A compact breaker puts out its fault arcs by splitting them between metal plates. One pole has a stack of nine and the other of five, all alike, so 7,000,000 plates are needed a year.

- The plates stand side by side at 1.6 mm pitch between two insulating cheeks. The cheeks are 0.5 mm thick and 5.6 mm apart.
- Each cheek has one slot per plate, 4 mm high at mid-height, cut to suit the plate's thickness.
- The stack must hold together as a unit before it goes into the case.
- The case pocket is 7.3 mm across the cheeks and 12.2 mm high.
- The arc arrives from below, across the stack, and must be drawn up into it. Each gap is expected to take about 25 V.
- Fault current is up to 6 kA at 230 V, for less than a half-wave.

The plate has to attract the arc as well as cool it, so it is steel: the arc's own magnetic field pulls it toward iron. I blank it from 0.8 mm DC01 and nickel-plate it. At seven million a year, a flat part from one die stroke is the right form.

Half of the 1.6 mm pitch is steel and half is air, so each gap is 0.8 mm. The plate is 12 mm high and 5.6 mm wide, filling the space between the cheeks.

A tapered notch opens at the lower edge, 3 mm wide and 5.8 mm deep with a rounded end. With steel on both sides and above, the arc is drawn up the notch into the stack. Above it 6.2 mm of solid plate remain to take the heat.

A 4 mm tab on each side passes through the cheek and is staked over to 5.3 mm, which locks the stack without rivets. The heads stand only 0.3 mm proud. The total is 7.2 mm, which just enters the 7.3 mm pocket.

CAD program (build123d, mm):

```python
"""Arc plate."""

from build123d import *

CHUTE_L = 12
ARC_T = 0.8
ARC_W = 5.6
ARC_TAB = 4
CHEEK_T = 0.5


def rounded(*corners):
    """A polygon, counter-clockwise; a third number rounds its corner."""
    with BuildSketch() as sketch:
        Polygon(*[c[:2] for c in corners], align=None)
        for x, y, *radius in corners:
            if radius:
                fillet(sketch.vertices().sort_by_distance((x, y, 0))[0], radius[0])
    return sketch.sketch


staked = True

across = ARC_W + 2 * CHEEK_T
with BuildPart() as part:
    with BuildSketch():
        RectangleRounded(ARC_W, CHUTE_L, 0.4)
        Rectangle(across if staked else across + 0.8, ARC_TAB)
        if staked:
            with GridLocations(across + 0.3, 1, 2, 1):
                Rectangle(0.3, ARC_TAB + 1.3)
        add(rounded((-1.7, -CHUTE_L / 2 - 1), (1.7, -CHUTE_L / 2 - 1), (0, 2, 0.5)), mode=Mode.SUBTRACT)
    extrude(amount=ARC_T / 2, both=True)

result = part.part
```
